- Drives the starboard side of a survey boat. Going ahead, it turns clockwise seen from astern; it must also run in reverse.
- Datum: axis of the drive pin, z = 0, z aft along the shaft.
- Shaft: just under 8 mm to z = 20, then an M6 thread from z = 21 for washer and nut.
- Drive pin: 3 x 20 mm, stainless, across the shaft.
- Ahead: the motor's end cap stops at z = -5.
- Around: a 70 mm bore from z = -3 to 27. Behind it the outlet narrows to a 67 mm mouth at z = 58, where its wall is 3 mm; three M3 countersunk screws with hexagon sockets hold the outlet to the duct.
- Duty: up to 7,200 rpm and 1.06 N m. The boat should reach 5 m/s or more.
- Salt water, sand, weed, the odd small stone.
- It must come off with one spanner.
- 300 a year.

Speed sets the pitch: 68 mm at 7,200 rpm advances 8.2 m/s, so 5 m/s leaves 39% for slip. The diameter is also 68 mm, which gives 1 mm of clearance in the bore.

Three right-handed blades each span 84 degrees. They thin from 5 mm at the root to 2.2 mm at the tip, measured along the shaft. Their edges are 1.2 mm thick and alike fore and aft, which suits reverse and survives grit better than a sharp edge.

A slot 3.1 mm wide in the hub's front face drops over the pin. Peak torque at a mean radius of 7 mm gives 1.06/(2 x 0.007) = 76 N a side, on 6 x 3 mm of hub: about 4 MPa. One nut holds the propeller on. One spanner must get it off, but at 68 mm it is 1 mm too large for the outlet's 67 mm mouth, and the outlet's screws need a hex key. The outlet's designer is therefore asked to open that mouth to 69 mm, which leaves 2 mm of wall and gives the propeller 0.5 mm all round. A 10 mm socket spanner then reaches the nut through it, and the propeller comes out the same way. A 66 mm propeller would pass the narrower mouth, but with twice the clearance in the bore and less thrust.

Twisted blades are slow to mill, so it is investment cast in A356, then reamed and slotted. Paint and a greased bore keep salt water from working between aluminium and stainless shaft.

CAD program (FreeCAD, mm):

```python
"""Starboard propeller. z points aft; the drive pin's axis, the brief's z = 0, lies at z = 111 here."""

import FreeCAD as App
import Part
from FreeCAD import Vector

BEARING = (8, 22, 7)  # the motor's bearing on the same shaft; its 8 mm bore is the propeller's too
PIN_Z = 111
PIN = (3, 20)
PROPELLER_D, PITCH, BLADES, BLADE_ANGLE, BLADE_ROOT, BLADE_TIP, BLADE_EDGE = 68, 68, 3, 84, 5, 2.2, 1.2
HUB_Z, HUB_D = (108, 134), 24

BLADE_Z = sum(HUB_Z) / 2 + 1


def helical(sections, hand):
    """The loft through sections (angle, [(radius, rise), ...]) that stand on the blades' pitch surface."""
    wires = []
    for angle, points in sections:
        corners = [Vector(r, 0, BLADE_Z + PITCH * angle / 360 + rise) for r, rise in points]
        wire = Part.makePolygon(corners + corners[:1])
        wires.append(wire.rotated(Vector(0, 0, 0), Vector(0, 0, 1), hand * angle))
    return Part.makeLoft(wires, True, False, False, 8)


def propeller_blank(hand):
    """Hub and square-tipped blades, as cast."""
    sections = []
    for k in range(-4, 5):
        root, tip = (BLADE_EDGE + (t - BLADE_EDGE) * (1 - (k / 4) ** 2) for t in (BLADE_ROOT, BLADE_TIP))
        sections.append((BLADE_ANGLE * k / 8, [(HUB_D / 2 - 2, -root / 2), (PROPELLER_D / 2, -tip / 2), (PROPELLER_D / 2, tip / 2), (HUB_D / 2 - 2, root / 2)]))
    hub = Part.makeCylinder(HUB_D / 2, HUB_Z[1] - 2.5 - HUB_Z[0], Vector(0, 0, HUB_Z[0]))
    hub = hub.fuse(Part.makeCone(HUB_D / 2, (HUB_D - 5) / 2, 2.5, Vector(0, 0, HUB_Z[1] - 2.5)))
    blade = helical(sections, hand)
    blades = [blade.rotated(Vector(0, 0, 0), Vector(0, 0, 1), 360 * (k + 0.5) / BLADES) for k in range(BLADES)]
    return hub.multiFuse(blades).removeSplitter()


hand = 1

screw = propeller_blank(hand)
screw = screw.cut(Part.makeCylinder(BEARING[0] / 2, HUB_Z[1] - HUB_Z[0], Vector(0, 0, HUB_Z[0])))
slot_length, slot_width = HUB_D + 1, PIN[0] + 0.1
screw = screw.cut(Part.makeBox(slot_length, slot_width, PIN_Z + PIN[0] / 2 - HUB_Z[0], Vector(-slot_length / 2, -slot_width / 2, HUB_Z[0])))

result = screw.removeSplitter()
Part.show(result)
```
